Middle reduction gear in the drive of a robot cleaner's wheel:

- Datum: its own axis; z 0 is the outer face of the housing's floor, which is 1.8 mm thick.
- Runs loose on a fixed 2 mm steel pin. The pin's boss, 4 mm across, ends at z 3.6; a pad on the lid faces it at z 12.6.
- Driven by a PA6 pinion: 12 teeth, module 0.6, shift +0.35, at 13.8 mm, z 5.8 to 12.4. The ratio here is 34:12.
- Drives a PA6 wheel: 40 teeth, module 0.6, shift -0.35, at 15.9 mm, z 2.3 to 6.0. The ratio here is 40:13.
- That wheel's shaft also carries a pinion 10.16 mm across, from z 6.0 up.
- Peak torque 0.084 N·m, about 765 rpm, both directions, greased for life.
- Two per robot, 120,000 a year.

The ratios make this a 34-tooth wheel and a 13-tooth pinion, moulded in one so that no joint has to carry the torque. Both mates are PA6, so I choose acetal: unlike plastics wear less on each other.

The pinion carries the larger force, 0.084 / 0.0039 = 21.5 N. Over 3.7 mm of shared face, with a form factor of a third, that is about 29 MPa at the root, well within acetal's strength.

The wheel's tips measure 21.2 mm and pass the neighbouring pinion by 0.23 mm, so it can't grow. It is cored out to a 1.7 mm web with a 1.6 mm rim under the teeth, which keeps the section even and the gear round. A recess takes the pin's boss, and a hub reaches up to z 12.4. That leaves 0.2 mm of end play on each side. The bore is 2.2 mm.

CAD program (CadQuery, mm):

```python
"""Second wheel gear."""

import math
import cadquery as cq

DRAFT = 1.0
PLAY = 0.2
LEAD_IN = 0.3
SHIFT = 0.35
BACKLASH = 0.09
MODULE, WHEEL_Z, PINION_Z = 0.6, 34, 13
FACE, STEP, END = 10.4, 6.5, 2.3  # the wheel's outer face, the step, the pinion's outer face
HUB_TO = 12.4
PIN_D = 2.0
THRUST_D, GEAR_HUB_R = 4.0, 3.8  # the pads that the gears' hubs run on; the gates lie outside them
PIN_BOSS = 1.5  # depth of the recess for the pin's boss, which stops 0.2 short of the recess's end


def polar(r, angle):
    return (r * math.cos(math.radians(angle)), r * math.sin(math.radians(angle)))


def tan(angle):
    return math.tan(math.radians(angle))


def tip_radius(module, teeth, shift):
    return module * (teeth / 2 + 1 + shift)


def teeth(module, count, shift, z):
    """The outline of an involute spur gear of 20 degrees with fully rounded roots, and a tooth on +x."""
    pitch, pressure = module * count / 2, math.radians(20)
    base, root, tip = pitch * math.cos(pressure), pitch - module * (1.25 - shift), tip_radius(module, count, shift)
    heel, middle = root + 0.3 * module, (base + tip) / 2

    def unwound(r):
        a = math.acos(min(base / r, 1))
        return math.tan(a) - a

    def half(r):
        return math.degrees((math.pi / 2 + 2 * shift * math.tan(pressure) - BACKLASH) / count + unwound(pitch) - unwound(r))

    outline = cq.Workplane("XY", origin=(0, 0, z)).moveTo(*polar(heel, -half(base)))
    for k in range(count):
        at, following = 360 * k / count, 360 * (k + 1) / count
        outline = (
            outline.lineTo(*polar(base, at - half(base)))
            .threePointArc(polar(middle, at - half(middle)), polar(tip, at - half(tip)))
            .lineTo(*polar(tip, at + half(tip)))
            .threePointArc(polar(middle, at + half(middle)), polar(base, at + half(base)))
            .lineTo(*polar(heel, at + half(base)))
            .threePointArc(polar(root, (at + following) / 2), polar(heel, following - half(base)))
        )
    return outline.close()


# A wheel and a pinion in one, which run on a steel pin.
wheel = teeth(MODULE, WHEEL_Z, -SHIFT, STEP).extrude(FACE - STEP)
pinion = teeth(MODULE, PINION_Z, SHIFT, END).extrude(STEP - END)

# Cores the wheel out between its hub and its rim.
rim_r = MODULE * (WHEEL_Z / 2 - 1.25 - SHIFT) - 1.6
web = STEP + 1.7
narrowing = (FACE - web) * tan(3)
core = (
    cq.Workplane("XZ")
    .polyline([(GEAR_HUB_R, FACE), (rim_r, FACE), (rim_r - narrowing, web), (GEAR_HUB_R + narrowing, web)])
    .close()
    .revolve(360, (0, 0), (0, 1))
)

hub = cq.Workplane("XY", origin=(0, 0, FACE)).circle(GEAR_HUB_R - 0.1).extrude(HUB_TO - FACE)

# The pin's hole with its lead-in, and the recess for the pin's boss.
foot = END + PIN_BOSS
bore_r = (PIN_D + PLAY) / 2
recess_r = (THRUST_D + 0.5) / 2
bore = (
    cq.Workplane("XZ")
    .polyline([
        (0, 0),
        (recess_r + foot * tan(DRAFT), 0),
        (recess_r, foot),
        (bore_r + LEAD_IN, foot),
        (bore_r, foot + LEAD_IN),
        (bore_r, 20),
        (0, 20),
    ])
    .close()
    .revolve(360, (0, 0), (0, 1))
)

result = wheel.union(pinion).cut(core).union(hub).cut(bore)
```
